- This is one of two pivots for the swinging handle of a small transceiver, on the side where the handle is retained.
- It stands in a zinc lug 1.2 mm thick with a 1.25 mm hole. All lengths below count from the lug's outer face.
- The handle's eye is 0.85 mm thick with a 2.1 mm bore, and needs 0.1 to 0.2 mm of side play.
- A DIN 6799 E-clip, size 1.5 and 0.4 mm thick, keeps the eye on.
- The next module leaves 2.1 mm of room outside the lug.
- Worst load: a 20 N finger at the end of the open handle levers about 72 N onto this pin, across its axis. The lug must not loosen.
- Indoor air; 200,000 a year.

A headed pin suits this volume: 304 stainless wire, cold headed, with only the clip's groove turned.

The 2.0 mm journal is 1.85 mm long and ends in a shoulder against the lug. A 1.2 mm shank passes through, and its hollow end is flared to 1.7 mm on the far side. Shoulder and flare clamp the zinc between them, so a sideways load isn't left to the edge of the hole. The hollow lets the end open without swelling the shank inside the casting.

With the eye's middle about 0.6 mm out, 72 N gives 43 N·mm. The shank alone would see 43 / 0.17 = 250 MPa; the shoulder shares that, and heading hardens the wire.

The groove starts 1.0 mm from the lug, which leaves the eye 0.15 to 0.2 mm of play between lug and clip. It is 1.5 mm in diameter and 0.45 wide for the 0.4 clip. A 0.1 mm chamfer leads the eye on.

The model, in OpenSCAD:

```openscad
// Clip pin.

$fn = 96;

GAP = 0.05;
LUG_T = 1.2;
EYE_T = 0.85;
PIN_D = 2;
PIN_L = 1.85;
GROOVE_D = 1.5;
CLIP_T = 0.4;
SHANK_D = 1.2;
PIN_CHAMFER = 0.1;
// a hollow end flares without swelling the shank in the zinc
RIVET_D = 1.7;
RIVET_H = 0.2;
HOLLOW_D = 0.8;
GROOVE_AT = EYE_T + 3 * GAP;

riveted = true;
eps = 0.01;

// A journal on z = 0. Its shoulder and the flared end of its shank clamp the lug.
module pin(length, riveted) {
    head_d = riveted ? RIVET_D : SHANK_D;
    head_h = RIVET_H * (pow(RIVET_D, 2) - pow(HOLLOW_D, 2)) / (pow(head_d, 2) - pow(HOLLOW_D, 2));

    difference() {
        union() {
            // journal
            rotate_extrude()
                polygon([
                    [0, 0],
                    [PIN_D / 2, 0],
                    [PIN_D / 2, length - PIN_CHAMFER],
                    [PIN_D / 2 - PIN_CHAMFER, length],
                    [0, length]
                ]);
            // shank
            translate([0, 0, -LUG_T - head_h])
                cylinder(d = SHANK_D, h = LUG_T + head_h + eps);
            // head
            translate([0, 0, -LUG_T - head_h])
                cylinder(d = head_d, h = head_h);
        }
        // hollow
        translate([0, 0, -LUG_T - head_h - eps])
            cylinder(d = HOLLOW_D, h = head_h + eps);
    }
}

module groove() {
    translate([0, 0, GROOVE_AT])
        linear_extrude(CLIP_T + GAP)
            difference() {
                circle(r = PIN_D);
                circle(d = GROOVE_D);
            }
}

difference() {
    pin(PIN_L, riveted);
    groove();
}
```
